A drag chain takes the cables to a soldering robot's moving head. We need something behind the beam for its lower run to lie and roll on.

Take the beam's rear face as y = 0 (y to the back), its underside as z = 0 and its mid-length as x = 0. The beam has M4 threads at x = 83, 173 and 263, z = 22, and ends at x = 283. The chain is 44 wide and 18 high, centred on y = 49, and its lower run must lie at z = -9. Its fixed end sits at x = 35 and is held by two M3 screws at y = 23 and 75; the ears there span y = 19 to 79. Cables drop into the chain from the left of x = 0, so keep that side open. At the far right the lower run reaches x = 305 and the bend x = 362; the chain bears 100 mm unsupported. Chain and cables weigh about 1 kg. Yearly need: 300.

A shelf with one wall to screw on and one lip to keep the chain in is a plain U, so it is laser-cut and folded from 2 mm DC01 steel and powder coated.

The floor's top is at z = -9. The front wall lies on the beam and rises 41 mm from the tray's underside, which takes it past the M4 threads, 33 mm up. The rear lip is 14 mm high, enough to stop an 18 mm chain from walking off. Between the bends the floor is 77 mm wide, so the chain's ears lie flat, 2 mm short of the rear bend.

Two clinch nuts hold the fixed end, because 2 mm of sheet gives an M3 screw only four threads.

The tray runs from x = 3, clear of the cables, to x = 283, flush with the beam's end. At the far right the chain then overhangs by 79 mm, within what it bears.

The part in build123d (millimetres):

```python
"""Chain tray. Here x runs to the front from the beam's rear face, y to the right from the brief's x = 143,
and z up from the tray's underside, which is the brief's z = -11."""

from math import cos, radians, sin
from build123d import *

UP = Vector(0, 0, 1)
BACK = Vector(0, 1, 0)
LEFT, RIGHT = Vector(-1, 0, 0), Vector(1, 0, 0)


def grid(us, vs):
    return [(u, v) for u in us for v in vs]


def both(v):
    return (-v, v)


def around(centres, spots):
    return [(a + u, b + v) for a, b in centres for u, v in spots]


CLEAR = {3: 3.4, 4: 4.5, 5: 5.5, 6: 6.6, 8: 9}
CLINCH = {3: 4.2, 4: 5.4}  # holes for self-clinching nuts and standoffs
PAN_T = 2
COLUMN_D = 90
CHAIN_X = -94
CHAIN_W = 44
CHAIN_FIXED = 35
CHAIN_SCREWS, CHAIN_EARS = grid(both(CHAIN_W / 2 + 4), [0]), CHAIN_W / 2 + 8
TRAY_L = 280
TRAY_MID = 143
TRAY_SCREWS = grid((-60, 30, 120), [33])


def at(point, way):
    return Plane(point, x_dir=BACK if abs(Vector(way).X) > 0.01 else RIGHT, z_dir=way).location


def top(z, spots=((0, 0),)):
    return [at((x, y, z), UP) for x, y in spots]


def right(x, spots=((0, 0),)):
    return [at((x, y, z), RIGHT) for y, z in spots]


CUT = Mode.SUBTRACT
HANGING = (Align.CENTER, Align.CENTER, Align.MAX)


def block(xs, ys, zs, mode=Mode.ADD):
    with Locations((sum(xs) / 2, sum(ys) / 2, sum(zs) / 2)):
        Box(abs(xs[1] - xs[0]), abs(ys[1] - ys[0]), abs(zs[1] - zs[0]), mode=mode)


def holes(places, d, depth):
    with Locations(*places):
        Cylinder(d / 2, depth, align=HANGING, mode=CUT)


def flange(p, q, ahead, inward, leg, t, angle=90, r=None):
    """Bends sheet inward from the edge p to q of its outer face, and runs on for leg: a length,
    or an outline of (along the edge, along the leg). Gives the far edge, for the next flange."""
    p, q, r, a = Vector(p), Vector(q), r or t, radians(angle)
    along, width = (q - p).normalized(), (q - p).length
    hinge = p + inward * (r + t)
    revolve(Face(Wire.make_polygon([p, q, q + inward * t, p + inward * t])), Axis(hinge, ahead.cross(inward)), angle)
    ahead, inward = ahead * cos(a) + inward * sin(a), inward * cos(a) - ahead * sin(a)
    start = hinge - inward * (r + t)
    outline = leg if isinstance(leg, list) else [(0, 0), (width, 0), (width, leg), (0, leg)]
    extrude(Face(Wire.make_polygon([start + along * u + ahead * v for u, v in outline])), amount=t, dir=inward)
    end = start + ahead * max(v for _, v in outline)
    return end, end + along * width, ahead, inward


chain = CHAIN_X + COLUMN_D / 2
edge = chain - CHAIN_EARS - 2
with BuildPart() as p:
    block((edge, -2 * PAN_T), both(TRAY_L / 2), (0, PAN_T))
    flange((-2 * PAN_T, -TRAY_L / 2, 0), (-2 * PAN_T, TRAY_L / 2, 0), RIGHT, UP, 37, PAN_T)
    flange((edge, -TRAY_L / 2, 0), (edge, TRAY_L / 2, 0), LEFT, UP, 10, PAN_T)
    holes(right(0, TRAY_SCREWS), CLEAR[4], PAN_T)
    holes(top(PAN_T, around([(chain, CHAIN_FIXED - TRAY_MID)], CHAIN_SCREWS)), CLINCH[3], PAN_T)

result = p.part
```
